In a plate reader, eight beams, lit one at a time, leave the wells upward in a row at 9 mm pitch, and this part holds a collector lens over each of them and a circuit board with eight photodiodes on its underside. It stands on the chamber's 2 mm roof, which has 7 mm beam holes and 3.4 mm screw holes 42 mm either side of the row's middle, inside an 18 x 100 mm opening in the heater foil; the board, 1.6 mm thick, has its screw holes at the same places. The lenses are 8 mm across, 3.5 mm thick and plano-convex, the beams are under 6 mm wide there, light must not stray between channels, the roof is at 37 °C, and the yearly quantity is 800.

Lenses 8 mm wide at 9 mm pitch leave little metal between them, so all eight sit in one block, 14 x 96 x 16 mm, milled from aluminium 6061-T6. Separate mounts would have walls under 0.5 mm.

The seats are bored from below, 8.1 mm wide and 4 mm deep. Each lens is glued in at its rim, with its flat side up against a shoulder, and ends 0.5 mm above the roof, so it is not pinched. The webs between seats are 0.9 mm, which is enough because they carry no load.

Above each lens a 7 mm hole passes the 6 mm beam through 4.5 mm of solid metal, which screens it from its neighbours. Black anodising absorbs what strikes the walls. The holes open into one slot of 9 x 74 mm, 7.5 mm deep, where the photodiodes hang from the board. Nothing parts the channels there, which does no harm because only one beam is lit at a time.

At each end a single M3 thread runs through the full height and takes a screw from the roof and one from the board. With 8 mm screws, 3.6 mm stays free between their tips.

CAD program (build123d, mm):

```python
"""Detector bar."""

from math import radians, tan
from build123d import *

CUT, LOW = Mode.SUBTRACT, (Align.CENTER, Align.CENTER, Align.MIN)
UP = (0, 0, 1)


def grid(xs, ys):
    return [(x, y) for x in xs for y in ys]


WELL_PITCH = 9
CHANNELS, BAR_SCREWS = [(k - 3.5) * WELL_PITCH for k in range(8)], (-42, 42)
BAR_W = 14
BAR_L = 96
DETECTOR_BAR_H = 16
COLLECTOR_D = 7
COLLECTOR_SEAT = 8.1
COLLECTOR_SINK = 4


def outline(x0, x1, y0, y1, r=0, plane=Plane.XY):
    with BuildSketch(plane) as sketch:
        with Locations(((x0 + x1) / 2, (y0 + y1) / 2)):
            RectangleRounded(x1 - x0, y1 - y0, r) if r else Rectangle(x1 - x0, y1 - y0)
    return sketch.sketch


def block(x0, x1, y0, y1, z0, z1, r=0, taper=0, mode=Mode.ADD):
    face = outline(x0, x1, y0, y1, r, Plane.XY.offset(z0)).face()
    return extrude(face if z1 > z0 else -face, abs(z1 - z0), taper=taper, mode=mode)


def facing(direction, points):
    return [Plane(p, z_dir=direction).location for p in points]


def peg(d, length, points=((0, 0, 0),), along=UP, draft=0, mode=Mode.ADD):
    with Locations(*facing(along, points)):
        if draft:
            Cone(d / 2, d / 2 + length * tan(radians(draft)), length, align=LOW, mode=mode)
        else:
            Cylinder(d / 2, length, align=LOW, mode=mode)


def bore(d, depth, points=((0, 0, 0),), along=UP, draft=0):
    peg(d, depth, points, along, draft, CUT)


with BuildPart() as bar:
    block(-BAR_W / 2, BAR_W / 2, -BAR_L / 2, BAR_L / 2, 0, DETECTOR_BAR_H, r=1)
    block(-4.5, 4.5, -37, 37, DETECTOR_BAR_H - 7.5, DETECTOR_BAR_H, r=3.5, mode=CUT)
    bore(COLLECTOR_SEAT, COLLECTOR_SINK, grid((0,), CHANNELS))
    bore(COLLECTOR_D, DETECTOR_BAR_H, grid((0,), CHANNELS))
    bore(3, DETECTOR_BAR_H, grid((0,), BAR_SCREWS))

result = bar.part
```
